We need 800 a year of a lengthwise stiffener for the floor plate of a small delivery cart, two per cart. The plate is 2.66 mm steel S235, 784 long, and rests on casters 296 ahead of its middle and 312 behind. The stiffener is welded on top of it, on a line 80 from the centreline. Two 5 mm pins stand 5.3 proud of the plate on that line, 300 either side of the middle.

Three 19 mm square posts stand on the stiffener, 224 and 46 ahead of the middle and 167 behind; any one may bring down 1,000 N. Cross pieces butt against its sides. A circuit board ends 65 from the centreline, a panel's leg stands at 91, and the end walls' inner faces are 378 from the middle. It works indoors.

The worst load is 1,000 N on the post 46 ahead of the middle: 1,000 x 250 x 358 / 608 = 147 N m. A flat bar on edge would be as stiff but gives a 19 mm post nothing to stand on. Square tube does, and has flat sides for the cross pieces.

I take 19.05 tube with a 1.6 wall, in S235, which welds to the plate. With an 80 mm strip of the plate working under it, the stress at its top is about 180 MPa, against a yield of 235. The tube fits the 26 mm lane between board and panel.

It is sawn to 730, which stops 13 short of each end wall. Two 5.2 holes, through the lower wall only, drop over the pins, so the rail lies straight for welding without a jig. The upper wall stays whole.

CAD program (CadQuery, mm):

```python
"""Rail. Its lower wall, at -y, goes over two pilot pins."""

import cadquery as cq

TUBE, TUBE_WALL, TUBE_R = 19.05, 1.6, 2.5
RAIL_L = 730
PILOT_HOLE = 5.2
RAIL_PILOT_Y = 300
BOTH = (-1, 1)


def square_tube(length):
    bore = TUBE - 2 * TUBE_WALL
    outer = cq.Workplane("XY").box(TUBE, TUBE, length).edges("|Z").fillet(TUBE_R)
    inner = cq.Workplane("XY").box(bore, bore, length).edges("|Z").fillet(TUBE_R - TUBE_WALL)
    return outer.cut(inner)


pilot_holes = (
    cq.Workplane("XZ")
    .pushPoints([(0, j * RAIL_PILOT_Y) for j in BOTH])
    .circle(PILOT_HOLE / 2)
    .extrude(TUBE)
)
rail = square_tube(RAIL_L).cut(pilot_holes)

result = rail
```
